- Job: guard the tops of the two rotors on the left side of a small camera drone, with little weight and little blocking of the air.
- Datum: the flat top of the duct rims, and the two rotor axes, 61 mm apart.
- Propellers: 46 mm across. Their hubs end 2.5 mm below the datum and their blades 5 mm below it.
- Fixing points: 1.5 mm square holes in the rims, at least 3.4 mm deep. Three lie 28.6 mm from each axis, at −135, −45 and 45 degrees, counted from outboard toward the other rotor. A seventh lies midway between the axes.
- There is nothing to fasten to on the side facing the fuselage.
- Load: a fingertip pressing down with 5 N, at worst on that free side. The guard must not reach the blades.
- 200,000 a year; indoor and dry outdoor use.

The hard point is the side facing the fuselage, where a finger presses and no rim hole is near. Each rotor therefore gets a ring of 18.7 mm radius, tied to a central star. Four spokes run out to the fixings, and a fifth, short one holds the ring's free side.

Both guards are one injection moulding, joined at the middle peg, so they brace each other. ABS is stiffer than PP, which matters in bars only 1.3 mm wide and 1.8 mm deep. Fillets of 0.9 and 1.6 mm ease the corners where bars meet.

The bars follow a shallow dome that peaks 5.8 mm above the rims. Their underside clears the hub by 6.5 mm and, under the larger ring, the blades by more than 7 mm. Deflection under 5 N still has to be tested.

The larger ring alone would not keep a finger out. Between spokes at right angles it leaves room for a 14 mm circle, and the blades turn only 8.5 mm below the bars there. Each half therefore has a second ring, of 9.4 mm radius and the same section, which cuts these openings to 8 mm and stops a 12 mm fingertip. The two smaller rings add 0.3 g, and each covers 4% of its propeller's circle. A small child's finger could still pass between the two rings, or outside the larger one.

Seven round pegs of 1.7 mm press into the 1.5 mm square holes, so only the four flats bite and no glue or screw is needed.

The part in CadQuery (millimetres):

```python
"""Left grille, in its place on the craft: the rims' top is at z = 35.3, and the rotor axes are at x = 44.5, y = -30.5 (front) and 30.5 (rear). Outboard is +x."""

from math import atan2, cos, degrees, hypot, radians, sin, sqrt
import cadquery as cq

ROTOR_X, ROTOR_Y = 44.5, 30.5
RIM_TOP = 35.3
DOME_Z, DOME_R, BAR_W, BAR_H, BAR_EDGE = 41.1, 112.0, 1.3, 1.8, 0.45
RING_R, INNER_R, ARC_R, BAR_BLEND, STAR_BLEND = 18.7, 9.4, 30.4, 0.9, 1.6
SPOKES, SHORT_SPOKE = (-135, -45, 45, 90), 150
PEG_R = 28.6
PEG_D = 1.7
PEG_Z = 31.9


def heading(sx, sy, angle):
    """An angle round that rotor, as a direction in plan."""
    return degrees(atan2(-sy * sin(radians(angle)), sx * cos(radians(angle))))


def round_rotor(sx, sy, r, angle):
    way = radians(heading(sx, sy, angle))
    return sx * ROTOR_X + r * cos(way), sy * ROTOR_Y + r * sin(way)


def at_ducts(angles, corners):
    """Places on the rotors' axes whose x points along each angle."""
    return [cq.Location((sx * ROTOR_X, sy * ROTOR_Y, 0), (0, 0, 1), heading(sx, sy, a)) for sx, sy in corners for a in angles]


def grille_pegs(sx):
    """Where the grille of that side is pegged to the rims: at the end of each outer spoke, and between the ducts."""
    return [round_rotor(sx, sy, PEG_R, a) for sy in (-1, 1) for a in SPOKES[:-1]] + [(sx * ROTOR_X, 0)]


def turned(profile):
    """A solid of revolution about z, from its (r, z) corners."""
    return cq.Workplane("XZ").polyline(profile).close().revolve(360, (0, 0, 0), (0, 1, 0))


def rib(profile, width):
    """An (x, z) outline, drawn out to both sides of y = 0."""
    return cq.Workplane("XZ").polyline(profile).close().extrude(width / 2, both=True)


def dome_z(r):
    return DOME_Z - DOME_R + sqrt(DOME_R**2 - r**2)


def ball(top):
    """A sphere of the dome's radius, with its poles level so that its top is smooth."""
    return cq.Workplane("XZ", origin=(0, 0, top - DOME_R)).sphere(DOME_R)


def outer_arc(plane, first, last, height):
    """The round-ended outer bar between these angles."""

    def edge(a, way):
        """The point half a bar's width from the centre line at angle a, in direction way."""
        return (
            ARC_R * cos(radians(a)) + BAR_W / 2 * cos(radians(way)),
            ARC_R * sin(radians(a)) + BAR_W / 2 * sin(radians(way)),
        )

    middle = (first + last) / 2
    return (
        plane.moveTo(*edge(first, first))
        .threePointArc(edge(middle, middle), edge(last, last))
        .threePointArc(edge(last, last + 45), edge(last, last + 90))
        .threePointArc(edge(last, last + 135), edge(last, last + 180))
        .threePointArc(edge(middle, middle + 180), edge(first, first + 180))
        .threePointArc(edge(first, first + 225), edge(first, first + 270))
        .threePointArc(edge(first, first + 315), edge(first, first))
        .close()
        .extrude(height)
    )


def grille_half(first, last):
    """The grille over one duct, about the rotor's axis; its outer arc runs between these angles."""
    plane = cq.Workplane("XY", origin=(0, 0, RIM_TOP))
    height = DOME_Z + 1 - RIM_TOP
    half = outer_arc(plane, first, last, height)
    for r in (RING_R, INNER_R):  # the smaller ring keeps a fingertip from between the spokes
        ring = plane.transformed(rotate=(0, 0, SPOKES[2])).circle(r + BAR_W / 2).circle(r - BAR_W / 2).extrude(height)
        half = half.union(ring)
    for a, reach in [(a, ARC_R - 0.7 * (a == SPOKES[-1])) for a in SPOKES] + [(SHORT_SPOKE, RING_R)]:
        half = half.union(plane.transformed(rotate=(0, 0, a)).box(reach, BAR_W, height, centered=(False, True, False)))

    def radius(e):
        return hypot(e.Center().x, e.Center().y)

    def on_arc(e):
        return first < degrees(atan2(e.Center().y, e.Center().x)) < min(last, SPOKES[-1] - 10)

    half = half.edges("|Z").filter(lambda e: radius(e) < INNER_R - BAR_W).fillet(STAR_BLEND)
    half = half.edges("|Z").filter(lambda e: INNER_R - BAR_W < radius(e) < RING_R + BAR_W).fillet(BAR_BLEND)
    half = half.edges("|Z").filter(lambda e: ARC_R - BAR_W < radius(e) < ARC_R - 0.5 and on_arc(e)).fillet(BAR_BLEND)

    half = half.intersect(ball(DOME_Z))
    half = half.faces("%SPHERE").edges().fillet(BAR_EDGE)
    return half.cut(ball(DOME_Z - BAR_H))


def make_left_grille():
    """The two grilles of one side, in one piece."""
    front = grille_half(SPOKES[0], SPOKES[2]).translate((ROTOR_X, -ROTOR_Y, 0))
    rear = grille_half(SPOKES[1], SPOKES[3] - 3).mirror("XZ").translate((ROTOR_X, ROTOR_Y, 0))
    boss = turned([(0, RIM_TOP), (1.7, RIM_TOP), (1.65, dome_z(ARC_R) + 0.2), (1.1, dome_z(ARC_R) + 0.6), (0, dome_z(ARC_R) + 0.6)])
    grille = front.union(rear).union(boss.translate((ROTOR_X, 0, 0)))

    # raised heels over the front arc's end at 45 degrees, the rear arc's at -45 and the rear spoke's at -135
    rise = dome_z(PEG_R) + 0.55
    heel = rib([(PEG_R - 6, dome_z(PEG_R - 6) - 0.9), (PEG_R + 1, RIM_TOP + 0.6), (ARC_R + 0.4, RIM_TOP + 0.6), (ARC_R + 0.3, dome_z(ARC_R)),
                (ARC_R - 0.7, rise), (PEG_R - 1, rise + 0.1), (PEG_R - 6, dome_z(PEG_R - 6) - 0.2)], BAR_W - 0.2)
    for place in at_ducts([SPOKES[2]], [(1, -1)]) + at_ducts(SPOKES[:2], [(1, 1)]):
        grille = grille.union(cq.Workplane(obj=heel.val().moved(place)))

    top = dome_z(PEG_R) - BAR_H + 0.8
    peg = turned([(0, PEG_Z), (PEG_D / 2 - 0.25, PEG_Z), (PEG_D / 2, PEG_Z + 0.4), (PEG_D / 2, top), (0, top)])
    for x, y in grille_pegs(1):
        grille = grille.union(peg.translate((x, y, 0)))
    return grille


result = make_left_grille()
```
